A motor's ratings have to stay readable on its painted steel barrel, 78 mm in diameter and 78 mm long, whose skin may near 100 °C. The same piece hides two 3 mm pin holes near mid-height, 24 mm apart round the barrel, and keeps dust out of them; 10,000 a year are put on by hand.

Heat and a curved surface decide the material: self-adhesive polyester film bends round the barrel and stands the temperature, where paper would brown and a metal plate would have to be rolled to the curve first.

The film is 0.2 mm thick and 48 x 30 mm. The two holes span about 27 mm over their outer edges, so 48 mm leaves room to set the label off-centre and still cover both with several millimetres of adhesive beyond. The height of 30 mm leaves 13.5 mm above and below the holes. It wraps about 70° of the barrel, so it can be read from one side.

Corners have a 1.5 mm radius, because a sharp corner is the first to lift. The outline is a plain rectangle that a steel-rule die cuts from the roll.

The part in CadQuery (millimetres):

```python
"""Label."""

import math
import cadquery as cq

BARREL_D = 78
LABEL_W = 48
LABEL_H = 30
LABEL_T = 0.2
LABEL_R = 1.5
LABEL_INSIDE = BARREL_D / 2 + 0.02


def polar(radius, angle):
    return radius * math.cos(math.radians(angle)), radius * math.sin(math.radians(angle))


half = math.degrees(LABEL_W / 2 / (LABEL_INSIDE + LABEL_T / 2))
label = (
    cq.Workplane("XY")
    .moveTo(*polar(LABEL_INSIDE, -half))
    .lineTo(*polar(LABEL_INSIDE + LABEL_T, -half))
    .threePointArc((LABEL_INSIDE + LABEL_T, 0), polar(LABEL_INSIDE + LABEL_T, half))
    .lineTo(*polar(LABEL_INSIDE, half))
    .threePointArc((LABEL_INSIDE, 0), polar(LABEL_INSIDE, -half))
    .close()
    .extrude(LABEL_H / 2, both=True)
    .edges()
    .filter(lambda e: e.Length() < 2 * LABEL_T)
    .fillet(LABEL_R)
)

result = label
```
